The last gear of a steering servo turns the steering arm. It takes 9.8 N m at stall, plus 245 N sideways at the arm, and turns 97 degrees each way between stops.

Heights from the servo's underside:
- Ball bearings: 6 mm bore from 26.4 to 32.4, 8 mm bore from 47.5 to 54.5.
- Seal: an 8 x 1 mm O-ring in the case, round the 8 mm shaft from 55.1 to 56.1.
- Driving pinion: 11 teeth, module 0.7, shift +0.4, on 16.45 mm centres, toothed from 36.9 to 43.85; this gear turns 3.27 times slower. Above the pinion's teeth a 23.1 mm wheel turns on the same axis, and below them a 24.8 mm wheel, from 32.75 to 34.05.
- Arm: 15-tooth spline, 7.9 mm across, above the case's top at 57, with an M3 screw.
- Stop pin: 3 x 10 mm, at 9.2 mm radius, opposite the pinion at neutral, its lower end at 32.7.
- Sensor: a D-shaped polyurethane sleeve, 4.5 mm across and 3.8 long, gripped in the lower end.

The wheel's room has a 13.2 mm radius. Yearly need: 1,500.

A tooth force of 9.8 / 0.0126 = 778 N on module 0.7 calls for case-hardened 16MnCr5. Wheel, journals and spline are one piece, so no joint has to carry the full torque. It is turned, milled from both ends and hobbed; after hardening, both journals are ground in one holding.

The ratio gives 36 teeth. With a shift of -0.4 they measure 26.04 mm over the tips, inside the room, and the face is 6.5 mm. Only a sector ever meshes. It ends 18 degrees past the mesh at either stop, and the rest is cut away but for a 6 mm arm that holds the stop pin in a blind hole. The hole is 3.05 mm, so the pin is set with retaining compound.

The upper hub is 9.3 mm, which clears the neighbouring wheel by 0.25. It stops 0.1 mm short of the bearing, so the cover's screws can't load the balls. The spline's gaps have 0.5 mm round roots on 6.7 mm: 173 MPa of shear at stall, round the M3 thread.

CAD program (FreeCAD, mm):

```python
"""Output gear. Wheel, journals and spline in one piece, on the case's levels."""

import math
import FreeCAD as App
import Part
from FreeCAD import Vector

EDGE = 0.3  # chamfer of edges and lead-ins
BOSS_TOP = 57
PRESSURE_ANGLE, BACKLASH = 20, 0.03
OUTPUT_MODULE, OUTPUT_TEETH, OUTPUT_SHIFT = 0.7, 36, -0.4
FIRST_LENGTH, THIRD_LENGTH = 4.1, 10.25
ROOT_FILLET = 0.5
FLOAT = 0.05
UPPER_BEARING_BORE = 8  # 608, static rating 1370 N
LOWER_BEARING_BORE, LOWER_BEARING_WIDTH = 6, 6  # 606, static rating 840 N
FLANGE = 0.3
DECK = 32.4
FIRST_Z = DECK + FLANGE + FLOAT
THIRD_Z = FIRST_Z + FIRST_LENGTH + FLOAT
CEILING = THIRD_Z + THIRD_LENGTH + FLOAT + FLANGE
STOP_R = 9.2
STOP_PIN_LENGTH = 10
STOP_HOLE_D = 3.05
STOP_PIN_Z = DECK + EDGE
STOP_PIN_TOP = STOP_PIN_Z + STOP_PIN_LENGTH
SPLINE_TEETH, SPLINE_D, SPLINE_ROOT_D, SPLINE_FLANK, SPLINE_CHAMFER = 15, 7.9, 6.7, 30, 0.4
SPLINE_FULL_FROM, SPLINE_TOP = 59.8, 63.3
SPLINE_ROOT_R = 0.5  # the roots are as round as the cutter
ARM_THREAD, ARM_TAP_DRILL, ARM_COUNTERSINK = 3, 2.5, 3.8
ARM_THREAD_DEPTH, ARM_DRILL_DEPTH = 6, 7.5
OUTPUT_WHEEL_Z, OUTPUT_FACE, UPPER_HUB_D, LOWER_HUB_D = 37, 6.5, 9.3, 7.6
SECTOR_END, SECTOR_FILLET = 65, 2.6  # the wheel is a solid sector that ends 18 degrees past the mesh at either stop
STOP_ARM_WIDTH = 6
CORE_BORE_D, CORE_BORE_TOP = 3, 52
OUTPUT_Z = DECK - LOWER_BEARING_WIDTH
UPPER_HUB_TOP = CEILING - 2 * FLOAT  # end float, so that the cover's screws can't load the balls
SOCKET, SOCKET_DEPTH, SOCKET_CORNER = (4.4, 1.55), 4, 0.8

tip_d = OUTPUT_MODULE * (OUTPUT_TEETH + 2 + 2 * OUTPUT_SHIFT)
root_d = OUTPUT_MODULE * (OUTPUT_TEETH - 2.5 + 2 * OUTPUT_SHIFT)
base_d = OUTPUT_MODULE * OUTPUT_TEETH * math.cos(math.radians(PRESSURE_ANGLE))
wheel_top = OUTPUT_WHEEL_Z + OUTPUT_FACE


def polar(radius, degrees, x=0, z=0):
    return Vector(x + radius * math.cos(math.radians(degrees)), radius * math.sin(math.radians(degrees)), z)


def round_piece(points, x=0):
    """A round piece on an upright axis at x, from (diameter, height) pairs."""
    points = [(0, points[0][1]), *points, (0, points[-1][1])]
    corners = [Vector(x + d / 2, 0, z) for d, z in points]
    section = Part.Face(Part.makePolygon(corners + corners[:1]))
    return section.revolve(Vector(x, 0, 0), Vector(0, 0, 1), 360)


def rim(part, d, z):
    """The circular edge of a round part at a diameter and a level."""
    return [e for e in part.Edges if isinstance(e.Curve, Part.Circle)
            and abs(2 * e.Curve.Radius - d) + abs(e.Curve.Center.z - z) < 0.01]


def half_tooth(d):
    """Half the angle that a tooth takes up at a diameter, in degrees."""
    pressure, local = math.radians(PRESSURE_ANGLE), math.acos(min(1, base_d / d))
    thickness = OUTPUT_MODULE * (math.pi / 2 + 2 * OUTPUT_SHIFT * math.tan(pressure)) - BACKLASH
    return math.degrees(thickness / (OUTPUT_MODULE * OUTPUT_TEETH) + math.tan(pressure) - pressure - math.tan(local) + local)


def toothed():
    """The output wheel's involute teeth, the first one on +X."""
    outer_d = tip_d + 0.1
    pitch, edges = 360 / OUTPUT_TEETH, []
    flank = (base_d, (2 * base_d + outer_d) / 3, outer_d)

    def at(d, degrees):
        return polar(d / 2, degrees, z=OUTPUT_WHEEL_Z)

    for k in range(OUTPUT_TEETH):
        rise, fall = ([at(d, k * pitch + side * half_tooth(d)) for d in flank] for side in (-1, 1))
        start = at(root_d, k * pitch - half_tooth(root_d))
        end = at(root_d, k * pitch + half_tooth(root_d))
        after = at(root_d, (k + 1) * pitch - half_tooth(root_d))
        edges += [Part.LineSegment(start, rise[0]).toShape(),
                  Part.Arc(*rise).toShape(),
                  Part.Arc(rise[2], at(outer_d, k * pitch), fall[2]).toShape(),
                  Part.Arc(fall[2], fall[1], fall[0]).toShape(),
                  Part.LineSegment(fall[0], end).toShape(),
                  Part.Arc(end, at(root_d, (k + 0.5) * pitch), after).toShape()]
    return Part.Face(Part.Wire(edges)).extrude(Vector(0, 0, OUTPUT_FACE))


def tooth_gaps():
    blank = Part.makeCylinder(tip_d / 2 + 1, OUTPUT_FACE, Vector(0, 0, OUTPUT_WHEEL_Z))
    return blank.cut(toothed())


def output_blank():
    """The output gear's outline from its lower end up, as (diameter, level)."""
    lower, upper, wheel = LOWER_BEARING_BORE, UPPER_BEARING_BORE, tip_d
    return [(lower - 2 * EDGE, OUTPUT_Z), (lower, OUTPUT_Z + EDGE), (lower, DECK), (LOWER_HUB_D, DECK), (LOWER_HUB_D, OUTPUT_WHEEL_Z),
            (wheel - 2 * EDGE, OUTPUT_WHEEL_Z), (wheel, OUTPUT_WHEEL_Z + EDGE), (wheel, wheel_top - EDGE), (wheel - 2 * EDGE, wheel_top),
            (UPPER_HUB_D, wheel_top), (UPPER_HUB_D, UPPER_HUB_TOP), (upper, UPPER_HUB_TOP), (upper, BOSS_TOP - EDGE), (SPLINE_D, BOSS_TOP),
            (SPLINE_D, SPLINE_TOP - SPLINE_CHAMFER), (SPLINE_D - 2 * SPLINE_CHAMFER, SPLINE_TOP)]


def spline_gap():
    """The gap on +X, with straight flanks and a round root."""
    depth, flank = (SPLINE_D - SPLINE_ROOT_D) / 2, math.radians(SPLINE_FLANK)
    apex = SPLINE_ROOT_D / 2 + SPLINE_ROOT_R - SPLINE_ROOT_R / math.sin(flank)
    run_out = Vector(depth, 0, BOSS_TOP - SPLINE_FULL_FROM)
    outer = [polar(3 * depth, side * SPLINE_FLANK, apex, SPLINE_FULL_FROM) for side in (-1, 1)]
    inner = [polar(SPLINE_ROOT_R / math.tan(flank), side * SPLINE_FLANK, apex, SPLINE_FULL_FROM) for side in (-1, 1)]
    section = Part.Face(Part.Wire([
        Part.LineSegment(outer[0], outer[1]).toShape(),
        Part.LineSegment(outer[1], inner[1]).toShape(),
        Part.Arc(inner[1], Vector(SPLINE_ROOT_D / 2, 0, SPLINE_FULL_FROM), inner[0]).toShape(),
        Part.LineSegment(inner[0], outer[0]).toShape()]))
    full = section.extrude(Vector(0, 0, SPLINE_TOP - SPLINE_FULL_FROM))
    return full.fuse(section.extrude(run_out)).removeSplitter()


def d_socket():
    """A round socket with one flat, toward +X."""
    radius, flat = SOCKET[0] / 2, SOCKET[1]
    socket = Part.makeCylinder(radius, SOCKET_DEPTH, Vector(0, 0, OUTPUT_Z))
    socket = socket.cut(Part.makeBox(radius, 2 * radius, SOCKET_DEPTH, Vector(flat, -radius, OUTPUT_Z)))
    corners = [e for e in socket.Edges
               if abs(e.CenterOfMass.x - flat) < 0.01 and abs(e.Length - SOCKET_DEPTH) < 0.01]
    return socket.makeFillet(SOCKET_CORNER, corners)


def sector_notches():
    """What is cut away between the output wheel's sector and the stop pin's arm."""
    reach, side = tip_d, STOP_ARM_WIDTH / 2
    corner = Vector(side / math.tan(math.radians(SECTOR_END)), side, OUTPUT_WHEEL_Z)
    plan = Part.makePolygon([corner, Vector(reach, side, OUTPUT_WHEEL_Z), polar(reach, SECTOR_END, z=OUTPUT_WHEEL_Z), corner])
    notch = Part.Face(plan).extrude(Vector(0, 0, OUTPUT_FACE))
    notch = notch.makeFillet(SECTOR_FILLET, [e for e in notch.Edges if abs(e.CenterOfMass.x - corner.x) < 0.01])
    return [notch, notch.mirror(Vector(0, 0, 0), Vector(0, 1, 0))]


thread_end, drill_end = SPLINE_TOP - ARM_THREAD_DEPTH, SPLINE_TOP - ARM_DRILL_DEPTH
gear = round_piece(output_blank())
gear = gear.makeFillet(ROOT_FILLET, rim(gear, UPPER_HUB_D, wheel_top) + rim(gear, LOWER_HUB_D, OUTPUT_WHEEL_Z))
gap = spline_gap()
gear = gear.cut([gap.rotated(Vector(0, 0, 0), Vector(0, 0, 1), k * 360 / SPLINE_TEETH) for k in range(SPLINE_TEETH)])
gear = gear.cut(round_piece([(ARM_COUNTERSINK, SPLINE_TOP), (ARM_THREAD, SPLINE_TOP - (ARM_COUNTERSINK - ARM_THREAD) / 2),
                             (ARM_THREAD, thread_end), (ARM_TAP_DRILL, thread_end), (ARM_TAP_DRILL, drill_end)]))
# Teeth, sector, hole for the stop pin and socket for the sensor's sleeve
gear = gear.cut(tooth_gaps())
gear = gear.cut(sector_notches())
gear = gear.cut(round_piece([(STOP_HOLE_D + 2 * EDGE, OUTPUT_WHEEL_Z), (STOP_HOLE_D, OUTPUT_WHEEL_Z + EDGE),
                             (STOP_HOLE_D, STOP_PIN_TOP)], STOP_R))
gear = gear.cut(Part.makeCylinder(CORE_BORE_D / 2, CORE_BORE_TOP - OUTPUT_Z, Vector(0, 0, OUTPUT_Z)))
gear = gear.cut(d_socket())

result = gear.removeSplitter()
Part.show(result)
```
